A polypropylene rinse tube hangs under the rinse basin of an autosampler. It is screwed up onto a soft seal by half a turn, and could then work loose. This part locks it.

- Tube: 16 mm outside, threaded M16 x 1. Below the basin's flat underside 15 mm of thread is left; the rest of the tube is plain, 16 mm across.
- The underside round the tube is a flat of 26 mm diameter, to push against.
- The part goes on over the tube's threaded top end, before the tube is fitted.
- Laboratory staff tighten and free it by hand when they clean the station.
- It stays outside the liquid path, but may meet a splash.
- 150 a year.

A lock nut does the job: turned up against the basin's underside, it pulls the tube's thread tight without turning the tube on its seal.

It is turned from acetal bar, which cuts clean threads and doesn't bruise polypropylene. It meets a splash at most, so it needn't match the tube's acid resistance.

Only the top 12 mm is threaded, inside the 15 mm that the tube offers. The remaining 16 mm is bored to 16.5 mm, which runs free over the plain tube. That lower part makes the collar 28 mm long, which gives fingers room to hold it. But length alone isn't enough: smooth acetal slips in wet or gloved fingers, and a plain collar couldn't be relied on to be tightened and freed by hand. So the lower 16 mm has a straight knurl of 1 mm pitch, 69 grooves round the collar. They are cut 0.45 mm deep, just short of sharp crests, before the bore is made; that leaves 2.3 mm of wall there, and no spanner is needed.

The outside is 22 mm, within the 26 mm flat, and leaves a 3 mm wall over the thread. Both outer rims are chamfered 0.8 mm.

The part in CadQuery (millimetres):

```python
"""Rinse collar. Locks the tube, which is screwed half a turn onto its seal."""

import cadquery as cq

TUBE_D = 16
COLLAR_D, COLLAR_L, COLLAR_THREAD, COLLAR_RELIEF = 22, 28, 12, 16.5
RINSE_CHAMFER = 0.8
KNURL_GROOVES, KNURL_PITCH, KNURL_DEPTH = 69, 1, 0.45  # straight, 90 degree grooves, for wet or gloved fingers


collar = (
    cq.Workplane("XY", origin=(0, 0, -COLLAR_L))
    .circle(COLLAR_D / 2)
    .extrude(COLLAR_L)
    .edges("%CIRCLE")
    .chamfer(RINSE_CHAMFER)
)

# the knurl, below the thread
groove = (
    cq.Workplane("XY")
    .polyline([(0, 0), (KNURL_PITCH / 2, -KNURL_PITCH / 2), (KNURL_PITCH / 2, KNURL_PITCH / 2)])
    .close()
    .extrude(COLLAR_L - COLLAR_THREAD)
    .val()
)
knurl = (
    cq.Workplane("XY", origin=(0, 0, -COLLAR_L))
    .polarArray(COLLAR_D / 2 - KNURL_DEPTH, 0, 360, KNURL_GROOVES)
    .eachpoint(lambda loc: groove.moved(loc), True)
)
collar = collar.cut(knurl)

collar = (
    collar.faces(">Z")
    .workplane(origin=(0, 0, 0))
    .hole(TUBE_D)
    .faces("<Z")
    .workplane(origin=(0, 0, -COLLAR_L))
    .hole(COLLAR_RELIEF, COLLAR_L - COLLAR_THREAD)
)

result = collar
```
